- Lower half of a spirit lamp's fuel tank. It should hold at least 70 ml below its joint.
- Datum: the joint plane, where the cup's top meets the flat rim of the tank's upper half. That half is 0.5 mm stainless sheet.
- After fitting, the upper half's rim is rolled under the cup's edge and welded all round. The rolled groove is 0.5 mm high and 74 mm across inside; its lower lip reaches in to a diameter of 71 mm.
- The cup is pressed into a plastic holder, between six upright ribs whose crests lie on a 68.9 mm circle. They run from 11.5 to 25.5 mm below the datum, where the holder's floor lies. The rolled seam rests on the holder's rim, 1 mm below the datum.
- The lamp may be knocked over, full.
- Spirit inside for years, some heat from the flame above.
- Quantity: 50,000 a year.

Spirit must neither leak nor corrode the tank, so the cup is drawn in one piece from 0.5 mm stainless 304. It has no seam below the fuel level, and it welds to an upper half of the same steel.

The outside is 69 mm, which gives the ribs 0.1 mm to grip. The wall is upright, so they bear evenly on it above the floor's rounded corner. At 25 mm deep the cup stays 0.5 mm clear of the holder's floor, and the seam alone sets its height. Inside, 68 mm by 24.5 mm gives about 88 ml up to the datum.

The floor's corner has a 4 mm radius, which draws easily. At the top a flange turns outward to 73.5 mm. It fits the 74 mm groove with a little play, and is wide enough for the rolled lip to hook under. The bend below it has a 1 mm radius, twice the sheet.

CAD program (CadQuery, mm):

```python
"""Tank cup. Origin under the middle of the floor; the joint plane, the brief's datum, is at z = 25."""

import cadquery as cq

SHEET = 0.5
TANK_R = 34.5
TANK_H = 25
SEAM_R = 37.5
BASE_FILLET = 4
RIM_FILLET = 1

rim_r = SEAM_R - 1.5 * SHEET
base_x = TANK_R - BASE_FILLET
rim_x = TANK_R + RIM_FILLET
rim_z = TANK_H - SHEET - RIM_FILLET

# Half section of a round shell, from its outside to the open rim and back along the inside.
cup = (
    cq.Workplane("XZ")
    .moveTo(0, 0)
    .lineTo(base_x, 0)
    .tangentArcPoint((TANK_R, BASE_FILLET), relative=False)
    .lineTo(TANK_R, rim_z)
    .tangentArcPoint((rim_x, TANK_H - SHEET), relative=False)
    .lineTo(rim_r, TANK_H - SHEET)
    .lineTo(rim_r, TANK_H)
    .lineTo(rim_x, TANK_H)
    .tangentArcPoint((TANK_R - SHEET, rim_z), relative=False)
    .lineTo(TANK_R - SHEET, BASE_FILLET)
    .tangentArcPoint((base_x, SHEET), relative=False)
    .lineTo(0, SHEET)
    .close()
    .revolve(360, (0, 0), (0, 1))
)

result = cup
```
